- Connects a drone's frame to one of its two landing skids. The drone weighs 10 kg loaded.
- Distances run along the leg from the skid's axis, which is 46 mm above the ground. The leg leans 4° inward.
- Below, it sits in a plastic tee with a 20.1 mm bore, from 12 to 38 mm. A 3 mm pin crosses there at 26 mm, square to the skid.
- Above, it sits in a metal shoulder with a 20.1 mm bore, from 153 to 175 mm. An M3 bolt crosses there at 162 mm, parallel to the skid.
- Worst landing: 294 N on this leg alone, with half as much sideways at the ground.
- It should be light, and can be replaced after a crash.
- 400 a year, used in rain.

Sideways force decides. At the shoulder's mouth, 147 N acts with a lever of 199 mm. With the small offset from the lean, that makes 32 N m.

A 20 × 1 mm tube in 7075 has a section modulus of 270 mm³. It sees about 120 MPa in bending and 5 MPa in compression, roughly a quarter of what the alloy can take. The rest is reserve for landings that are worse than planned, and 1 mm also resists dents.

The tube is sawn to 163 mm, which fills both seats to their stops. Two cross holes go through both walls: 3.05 mm for the pin, 14 mm from the lower end, and 3.2 mm for the bolt, 13 mm from the upper end. They stand at right angles to each other, so one jig drills both and fixes their angle. Both lie inside the seats, clear of the most stressed section. Taking out the bolt frees the leg, together with the skid bonded to it.

The model, in build123d:

```python
"""Leg."""

from build123d import *

TUBE_WALL = 1
LEG_D = 20
LEG_FOOT = 12
LEG_L = 163
LEG_PIN = 26
LEG_BOLT = 162
DOWEL_HOLE = 3.05
X, Y, Z = Vector(1, 0, 0), Vector(0, 1, 0), Vector(0, 0, 1)
CUT = Mode.SUBTRACT
STANDING = (Align.CENTER, Align.CENTER, Align.MIN)


def boss(d, length, *places, way=Z, mode=Mode.ADD):
    with Locations(*[Plane(p, z_dir=way).location for p in places]):
        Cylinder(d / 2, length, align=STANDING, mode=mode)


def bore(d, length, *places, way=Z):
    boss(d, length, *places, way=way, mode=CUT)


with BuildPart() as leg:
    boss(LEG_D, LEG_L, (0, 0, LEG_FOOT))
    bore(LEG_D - 2 * TUBE_WALL, LEG_L, (0, 0, LEG_FOOT))
    bore(DOWEL_HOLE, LEG_D, (-LEG_D / 2, 0, LEG_PIN), way=X)
    bore(3.2, LEG_D, (0, -LEG_D / 2, LEG_BOLT), way=Y)

result = leg.part
```
